- This part bridges the battery's opening in a robot's chassis plate. It ties the two halves of the plate together and holds the pack down.
- Datum: the plate's top face, on the robot's centreline.
- The opening is 111.4 mm wide. On each side the plate runs from y = 55.7 to 96, where the next cut-out begins.
- The pack's top stands 5.6 mm above the plate. It is pressed by a self-adhesive foam pad, 96 × 24 and 12 thick, which should be squeezed by 30%.
- The pack rises into place from below.
- A cable-tie mount, 19 mm square, is stuck on top.
- Load: the 2.3 kg pack at 5 g, 113 N upward.
- Dry interior; 300 a year.

The foam sets the height: 12 mm squeezed by 30% leaves 8.4, so the bridge's underside stands 5.6 + 8.4 = 14 above the plate. A strip of 1.9 steel with four folds gives that step and two flat feet in one piece, and the feet are spot welded, so there are no loose fasteners above the pack.

The strip is 40 wide, enough for the 24 pad and the 19 tie mount. With 113 N spread over the 96 pad on a span of 115, its bending stress is about 79 MPa, even with the ends taken as free to turn.

Inside the uprights the gap is 115.4, so the strap stays 2 back from each edge of the opening. The feet end at y = ±86, 10 short of the next cut-out, and tie the plate where the opening has weakened it.

The part in build123d (millimetres):

```python
"""Battery strap. Its length runs along x here, and along y in the robot; z = 0 is the plate's top face."""

import math
from build123d import *

T_BOX = 1.9
SILL_Z = 118
TAB_Z = 76
BATTERY = (222, 110, 48)
BATTERY_PLAY, BATTERY_SWING = 0.7, 2  # the pack's front edge needs more room as it swings up
BATTERY_WELL = (BATTERY[0] + 2 * BATTERY_PLAY + BATTERY_SWING, BATTERY[1] + 2 * BATTERY_PLAY)
DOOR_PLAY = 0.4
BATTERY_Z = TAB_Z - DOOR_PLAY
BATTERY_TOP = BATTERY_Z + BATTERY[2]
PAD_FITTED = 8.4
STRAP_W = 40
STRAP_HALF = 86


def outline(*corners):
    """A face through corners (x, y), or (x, y, radius) where they are rounded."""
    points, ends, edges = [Vector(c[0], c[1]) for c in corners], [], []
    for k, corner in enumerate(corners):
        p, r = points[k], corner[2] if len(corner) > 2 else 0
        if not r:
            ends.append((p, p))
            continue
        a, b = (points[k - 1] - p).normalized(), (points[(k + 1) % len(points)] - p).normalized()
        half = math.radians(a.get_angle(b)) / 2
        ends.append((p + a * r / math.tan(half), p + b * r / math.tan(half)))
        edges.append(Edge.make_three_point_arc(ends[-1][0], p + (a + b).normalized() * (r / math.sin(half) - r), ends[-1][1]))
    edges += [Edge.make_line(ends[k - 1][1], ends[k][0]) for k in range(len(ends)) if (ends[k - 1][1] - ends[k][0]).length > 1e-6]
    face = Face(Wire.combine(edges)[0])
    return face if face.normal_at().Z > 0 else -face


def folded(t, *points, r=None):
    """The section of sheet t that lies to the left of the line through points, bent with the inside radius r (t if left out)."""
    r, points, near, far = r or t, [Vector(p) for p in points], [], []
    for k, p in enumerate(points):
        ways = [(b - a).normalized() for a, b in zip(points[max(k - 1, 0):k + 1], points[max(k - 1, 0) + 1:k + 2])]
        a, b = (Vector(-w.Y, w.X) for w in (ways[0], ways[-1]))
        q, turn = p + (a + b) * t / (1 + a.dot(b)), a.cross(b).Z
        radii = (0, 0) if len(ways) == 1 else (r + t, r) if turn > 0 else (r, r + t)
        near.append((p.X, p.Y, radii[0]))
        far.append((q.X, q.Y, radii[1]))
    return outline(*near, *far[::-1])


half, high = BATTERY_WELL[1] / 2 + 2, BATTERY_TOP + PAD_FITTED - SILL_Z
with BuildPart() as strap:
    section = folded(T_BOX, (-STRAP_HALF, 0), (-half, 0), (-half, high), (half, high), (half, 0), (STRAP_HALF, 0))
    extrude(Plane.XZ * section, STRAP_W / 2, both=True)

result = strap.part
```
